A robot's balancing cylinder swings on this pin, which stands out from the cast column on one side only and carries up to 39.3 kN across its axis, always pulling the same way. The column offers a 60 H7 bore, 60 mm deep; measured out from its face, the cylinder's eye starts at 6 mm with a 62 mm bore, and its roller bearing (40 mm bore, 38 wide, inner ring abutment 50 mm) is centred at 46 mm. A cap on the pin's end must clamp the inner ring with two M8 screws 22 mm apart, and 600 pins are needed a year.

The pin is a short cantilever, so it should stay thick as far out as the eye allows. I turn it from quenched and tempered 42CrMo4: 60.08 mm where it is pressed 58 mm into the column, a 68 mm collar 4 mm thick that sets the depth, then 58 mm inside the eye's 62 mm bore. A short 50 mm step meets the bearing's inner ring.

The highest stress is at the journal's shoulder. The load's middle is 19 mm further out, so 39.3 kN × 19 mm = 747 N m on a 39.96 mm section, or 119 MPa. The shoulders outside the column keep a 0.8 mm radius from the tool, because a sharp corner there could start a crack.

The journal ends at 64.5 mm, half a millimetre inside the bearing's end. That way the cap bears on the ring and not on the pin.

The part in CadQuery (millimetres):

```python
"""Rear pin. It is pressed in up to its collar, and stays thick as far as the bearing. The shoulders outside the column are rounded."""

import cadquery as cq

LEAD = 0.8  # lead-in chamfer
PLAY = 0.04  # comes off each spigot and pin that slips into an H7 bore
PIN_D, ROLLER_OD, ROLLER_W = (40, 68, 38)  # a sealed full-complement roller bearing SL04 5008 in each eye
RING_ABUTMENT = 50  # what bears on an inner ring's side
REAR_PIN_D, REAR_PIN_IN, REAR_PIN_OUT, PIN_FILLET = 60, 60, 46, 0.8
CAP_SPOTS = [(0, 11), (0, -11)]
TAP_D, TAP_CORE, TAP_DEPTH, TAP_PITCH = 8, 6.8, 15, 1.25  # ISO coarse

REAR_JOURNAL = (REAR_PIN_OUT - ROLLER_W / 2, REAR_PIN_OUT + ROLLER_W / 2 - 0.5)  # it ends short, so that the cap clamps the inner ring

bottom, top = 2 - REAR_PIN_IN, REAR_JOURNAL[1]
press_r = (REAR_PIN_D + 0.08) / 2
collar_r, collar_top = (REAR_PIN_D + 8) / 2, 4
thick_r, thick_top = 58 / 2, REAR_JOURNAL[0] - 2
ring_r, ring_top = RING_ABUTMENT / 2, REAR_JOURNAL[0]
journal_r = (PIN_D - PLAY) / 2

inner = [(thick_r, collar_top), (ring_r, thick_top), (journal_r, ring_top)]


def is_inner(edge):
    return any(abs(edge.radius() - r) < 0.01 and abs(edge.Center().z - z) < 0.01 for r, z in inner)


result = (
    cq.Workplane("XZ")
    .polyline([
        (0, bottom),
        (press_r - LEAD, bottom),
        (press_r, bottom + LEAD),
        (press_r, 0),
        (collar_r - LEAD, 0),
        (collar_r, LEAD),
        (collar_r, collar_top - LEAD),
        (collar_r - LEAD, collar_top),
        (thick_r, collar_top),
        (thick_r, thick_top - LEAD),
        (thick_r - LEAD, thick_top),
        (ring_r, thick_top),
        (ring_r, ring_top - LEAD),
        (ring_r - LEAD, ring_top),
        (journal_r, ring_top),
        (journal_r, top - LEAD),
        (journal_r - LEAD, top),
        (0, top),
    ])
    .close()
    .revolve(360, (0, 0), (0, 1))
    .edges("%CIRCLE")
    .filter(is_inner)
    .fillet(PIN_FILLET)
)

# tapped holes for the cap
drilled = TAP_DEPTH + 2.5 * TAP_PITCH  # how deep the drill's full diameter goes
tap = (
    cq.Workplane("XZ")
    .polyline([
        (0, 1),
        (TAP_D / 2, 1),
        (TAP_D / 2, -TAP_DEPTH),
        (TAP_CORE / 2, -TAP_DEPTH),
        (TAP_CORE / 2, -drilled),
        (0, -drilled - 0.6 * TAP_CORE / 2),
    ])
    .close()
    .revolve(360, (0, 0), (0, 1))
)
for x, y in CAP_SPOTS:
    result = result.cut(tap.translate((x, y, top)))
```
